- Chassis floor of a 30 kg indoor robot; 200 a year. Datum: plate centre, x left, y rear, mm.
- Surrounding pan: flanks x ±240, toes R71 about (±169, ±166), bows to y ±184; its wall and inner radius take 9. Pan screws M4: (0, ±163), (±219, ±120).
- Caster stems M10: (±175, ±180); each pushes up 115 N, up to 20 off its stem.
- Body posts M6: (0, ±140), (±195, ±118). Mast M8: (±55, 30), (±55, −40). Suspension shafts M6: (±123, ±40).
- Moving through it, 10 up and down: tyres Ø165 × 45 at x ±170, brake levers to x ±197, carriers 34 × 46 at x ±123, axle ends with leads at x ±102.
- Battery, 70 × 170, or 70 × 210 with its strap's feet, about (0, 20), enters from below; cover screws M5: (±48, ±70).
- Lidar M3: (±24, −112); Ø20 grommet: (−45, −102).
- Hands reach into the openings.

The plate must stay stiff although wheels and battery cut away much of its middle. Across y = 0 only 159 mm of width is left. Two casters at 115 N, 200 mm away, bend it with 46 N m. In 5 mm steel that is 46,000 / (159 × 25 / 6) = 69 MPa, against a yield of 235 MPa.

Laser cutting makes the outline, the openings and the larger holes without tooling. The outline lies 11 mm inside the pan's, which leaves 2 mm to its inner radius. The wheel wells give tyre and lever 4.5 mm, and the battery bay gives 1.5 mm a side.

Lidar, pan and battery cover are screwed on from below, so their holes are tapped in the plate and need no nuts; 5 mm gives an M5 thread six turns. Casters, mast, posts and shafts get clearance holes. The outline and the large openings are chamfered 0.4 mm on both faces, since hands reach past them.

The part in CadQuery (millimetres):

```python
"""Base plate. The edges of its outline, wells and bay are broken on both faces: hands reach them at the brake levers and the battery."""

import math
import cadquery as cq

SIDES = (1, -1)  # the robot's left (+x) and right; it looks to -y
LOBE_X, LOBE_Y, LOBE_R = 169, 166, 71
BOW_Y, BOW_R, NOTCH_R = 184, 400, 28  # the bowed edge between two feet
PLATE_INSET = 11
PLATE = 5
PLATE_BREAK = 0.4
BAND_SCREWS = [(0, y * 163) for y in SIDES] + [(x * 219, y * 120) for x in SIDES for y in SIDES]
POSTS = [(0, y * 140) for y in SIDES] + [(x * 195, y * 118) for x in SIDES for y in SIDES]
CASTERS = [(x * 175, y * 180) for y in (-1, 1) for x in SIDES]
MAST_X = 55
MAST_Y = -5
MAST_BOLT_Y = 35
MAST_BOLTS = [(x * MAST_X, MAST_Y + y * MAST_BOLT_Y) for x in SIDES for y in SIDES]
BATTERY = (70, 170, 110)
BATTERY_Y = 20
STRAP_END = 105
BATTERY_PLAY = 1.5
BAY = (BATTERY[0] + 2 * BATTERY_PLAY, 2 * (STRAP_END + BATTERY_PLAY))  # the battery slides out through it while the robot lies on its back, on heels and head
COVER_SCREWS = [(x * 48, y * 70) for x in SIDES for y in SIDES]
WHEEL_D = 165
WHEEL_WIDTH = 45
TRACK = 340
CARRIER_X = 123
CARRIER_WIDTH = 34
NOSE = 46
SHAFT_Y = 40
SLIDES = [(0, y * SHAFT_Y) for y in SIDES]
SHAFTS = [(side * CARRIER_X, y) for side in SIDES for _, y in SLIDES]
AXLE_END = CARRIER_X - CARRIER_WIDTH / 2 - 4
LIDAR_Y = -112
LIDAR_SCREW_X = 24
GROMMET_AT = (-45, LIDAR_Y + 10)
GROMMET_D = 20
LIDAR_SCREWS = [(x * LIDAR_SCREW_X, LIDAR_Y) for x in SIDES]
PLATE_THREADS = {3: LIDAR_SCREWS, 4: BAND_SCREWS, 5: COVER_SCREWS}
CLEAR = {2: 2.4, 3: 3.4, 4: 4.5, 5: 5.5, 6: 6.6, 8: 9, 10: 11}


def base_outline(inset):
    """Four toes, joined by straight flanks and, over a notch, by a bow in front and behind."""
    bow, toe = cq.Vector(0, BOW_Y - BOW_R), cq.Vector(LOBE_X, LOBE_Y)
    to_bow, to_toe, apart = BOW_R + NOTCH_R, LOBE_R + NOTCH_R, (toe - bow).Length
    angle = math.atan2(toe.y - bow.y, toe.x - bow.x) + math.acos((to_bow ** 2 + apart ** 2 - to_toe ** 2) / (2 * to_bow * apart))
    up = cq.Vector(math.cos(angle), math.sin(angle))
    notch = bow + up * to_bow
    flank_x = LOBE_X + LOBE_R - inset
    tip = toe + (notch - toe).normalized() * (LOBE_R - inset)
    hollow = bow + up * (BOW_R - inset)
    return (
        cq.Workplane("XY")
        .moveTo(flank_x, -LOBE_Y)
        .lineTo(flank_x, LOBE_Y)
        .tangentArcPoint((tip.x, tip.y), relative=False)
        .tangentArcPoint((hollow.x, hollow.y), relative=False)
        .threePointArc((0, BOW_Y - inset), (-hollow.x, hollow.y))
        .tangentArcPoint((-tip.x, tip.y), relative=False)
        .tangentArcPoint((-flank_x, LOBE_Y), relative=False)
        .lineTo(-flank_x, -LOBE_Y)
        .tangentArcPoint((-tip.x, -tip.y), relative=False)
        .tangentArcPoint((-hollow.x, -hollow.y), relative=False)
        .threePointArc((0, -(BOW_Y - inset)), (hollow.x, -hollow.y))
        .tangentArcPoint((tip.x, -tip.y), relative=False)
        .tangentArcPoint((flank_x, -LOBE_Y), relative=False)
        .close()
    )


wells = (
    cq.Workplane("XY")
    .pushPoints([(side * (TRACK / 2 + 2), 0) for side in SIDES])  # the brake's lever lies outboard of the tyre
    .rect(WHEEL_WIDTH + 13, WHEEL_D + 9)
    .extrude(PLATE)
    .pushPoints([(side * CARRIER_X, 0) for side in SIDES])
    .rect(CARRIER_WIDTH + 12, NOSE + 8)
    .extrude(PLATE)
    .pushPoints([(side * AXLE_END, 0) for side in SIDES])  # clears the motor's cable as the wheel drops
    .rect(28, 26)
    .extrude(PLATE)
    .pushPoints([(0, BATTERY_Y)])
    .rect(*BAY)
    .extrude(PLATE)
    .edges("|Z")
    .fillet(5)
)

plate = base_outline(PLATE_INSET).extrude(PLATE).cut(wells)
plate = plate.faces("|Z").edges().chamfer(PLATE_BREAK)
for diameter, places in [(CLEAR[10], CASTERS), (CLEAR[8], MAST_BOLTS), (CLEAR[6], POSTS + SHAFTS), (GROMMET_D, [GROMMET_AT]), *PLATE_THREADS.items()]:
    plate = plate.faces(">Z").workplane(origin=(0, 0, 0)).pushPoints(places).hole(diameter)

result = plate
```
